- Joins the two focus knobs of a toy microscope, one on each side of its arm, to two pinions in the middle.
- Distances run outward from the arm's middle plane, the same on both sides.
- Pinions: 3.46 mm bores, gripping from 3.5 to 12 mm. They are put on from the ends and must not slip.
- Bearings: plain bores in the arm, from 12.2 mm, where they are 3.7 mm wide, to its flank at 30 mm, where they are 4 mm.
- Knobs: 3.16 mm bores that end 44 mm out. Pushed home, each must bottom there, so that its skirt stays 0.8 mm off the flank.
- Torque: 0.33 N m from one knob when a child forces the focus against its stop.
- Indoors, near children's hands.
- 100,000 a year.

Steel wire of 3.5 mm, grade C10C, suits the bearings and can be cold-headed, which is quick and wastes nothing at this volume.

The pinions have to pass over the ends before they reach their seats. Each end is therefore reduced to 3.2 mm from 30.8 mm outward. A straight knurl there adds about 0.2 mm to the diameter, so at 3.4 mm it still clears the 3.46 mm pinion bore and the bearing. A third knurl on the full diameter grips the pinions.

The thin ends carry the full torque: 16 x 330/(π x 3.2³) = 51 MPa in shear, modest for this steel.

The length is 88 mm, so each end face lies exactly where a knob must bottom, and no gauge is needed to press the knobs on. Chamfers of 0.3 mm lead them in. Zinc plating keeps off rust.

CAD program (CadQuery, mm):

```python
"""Focus shaft. Its three straight knurls are drawn plain: one on each thin end, and one in the middle that ends 12 mm out, short of the bearings."""

import cadquery as cq

ARM_HALF = 30
KNOB_GAP = 0.8
SHAFT_D, END_D, SHAFT_L, SHAFT_CHAMFER = 3.5, 3.2, 88, 0.3  # the knurled ends pass freely through pinions and bearings


def shaft_profile():
    """Radius and height along one half of the shaft."""
    step, end = ARM_HALF + KNOB_GAP, SHAFT_L / 2
    return [(SHAFT_D / 2, step - 0.5), (END_D / 2, step), (END_D / 2, end - SHAFT_CHAMFER), (END_D / 2 - SHAFT_CHAMFER, end), (0, end)]


result = (
    cq.Workplane("XZ")
    .polyline([(r, -z) for r, z in shaft_profile()[::-1]] + shaft_profile())
    .close()
    .revolve(360, (0, 0, 0), (0, 1, 0))
)
```
